- Turns a stack of rings on a furnace table, driven by a gear from below.
- Datum: the thrust face of its fixed bush, z = 0. The bush has a 60 bore, chamfered 1 mm at the face, and round the face a wall rises to z = 47 with a 108 bore.
- Above: the stack's flat foot must rest clear of that wall. Its pole, 35.8 square with corners of radius 7, reaches 60 below the foot.
- Below: a gear 40 thick, from z = -98 to -138, with a 48 square hole of corner radius 12, then a nut M36, 20 thick.
- Load: 1.4 kN down; 190 N m if the pole jams.
- About 1,300 °C, argon, no lubricant.
- 30 a year.

Running dry at 1,300 °C, graphite on graphite is the bearing that works, so the spindle is turned from graphite bar. Its head is 80 across and sits on the thrust face, which begins at 62, outside the bore's chamfer: 1,400 / (π/4 x (80² - 62²)) = 0.7 MPa. It rises to 52, which holds the stack's foot 5 mm clear of the bush's wall.

The journal is 59.8 in the 60 bore. At the gear it is milled to a square of 47.8, and below that an M36 thread takes the nut. The 36 mm end begins 7 mm inside the gear, so the thread can run out there and the nut still tightens on the gear. A jam twists the square with 190,000 / (0.208 x 47.8³) = 8 MPa.

The pole drops into a square socket, 36 wide and 62 deep. The 2 mm under its end makes sure the weight rests on the foot, not on the pole.

The part in build123d (millimetres):

```python
"""Pole spindle."""

from build123d import *

GEAR_H = 150
GEAR_T = 40
TABLE_H = 205
TABLE_T = 50
TABLE_TOP = TABLE_H + TABLE_T
JOURNAL_D = 60
THRUST_D = 80
THRUST_T = 33
SPINDLE_TOP = 52
POLE_SUNK = 60
PLANET_THREAD = 36
PLANET_NUT_T = 20
POLE_SOCKET = POLE_SUNK + 2
PLANET_Z = GEAR_H - TABLE_TOP - THRUST_T  # under the spindle's thrust face
POLE_SQUARE = (36, 7)
PLANET_SQUARE = (48, 12)
SQUARE_PLAY = 0.2
LOW = (Align.CENTER, Align.CENTER, Align.MIN)


def stepped(*steps, bores=(), chamfers=()):
    """A turned piece: steps and bores are (diameter, from z, to z), chamfers (diameter, z, size)."""
    with BuildPart() as piece:
        for rounds, mode in ((steps, Mode.ADD), (bores, Mode.SUBTRACT)):
            for d, z0, z1 in rounds:
                with Locations((0, 0, z0)):
                    Cylinder(d / 2, z1 - z0, align=LOW, mode=mode)
        for d, z, size in chamfers:
            chamfer(piece.edges().filter_by(GeomType.CIRCLE).sort_by(lambda rim: rim.distance_to((d / 2, 0, z)))[0], size)
    return piece.part


def square(size, z0, z1, play=0):
    """A driving square with round corners; the play comes off the male one."""
    with BuildPart() as piece:
        with BuildSketch(Plane.XY.offset(z0)):
            RectangleRounded(size[0] - play, size[0] - play, size[1])
        extrude(amount=z1 - z0)
    return piece.part


def spindle_blank():
    """z = 0 on the thrust face. The thread runs out inside the planet."""
    tip = PLANET_Z - PLANET_NUT_T
    return stepped((THRUST_D, 0, SPINDLE_TOP), (JOURNAL_D - 0.2, PLANET_Z + 7, 0), (PLANET_THREAD, tip, 0), chamfers=[(PLANET_THREAD, tip, 2)])


with BuildPart() as spindle:
    add(spindle_blank())
    with BuildSketch(Plane.XY.offset(PLANET_Z)):  # the square that the planet drives
        Circle(JOURNAL_D)
        RectangleRounded(PLANET_SQUARE[0] - SQUARE_PLAY, PLANET_SQUARE[0] - SQUARE_PLAY, PLANET_SQUARE[1], mode=Mode.SUBTRACT)
    extrude(amount=GEAR_T, mode=Mode.SUBTRACT)
    add(square(POLE_SQUARE, SPINDLE_TOP - POLE_SOCKET, SPINDLE_TOP), mode=Mode.SUBTRACT)

result = spindle.part
```
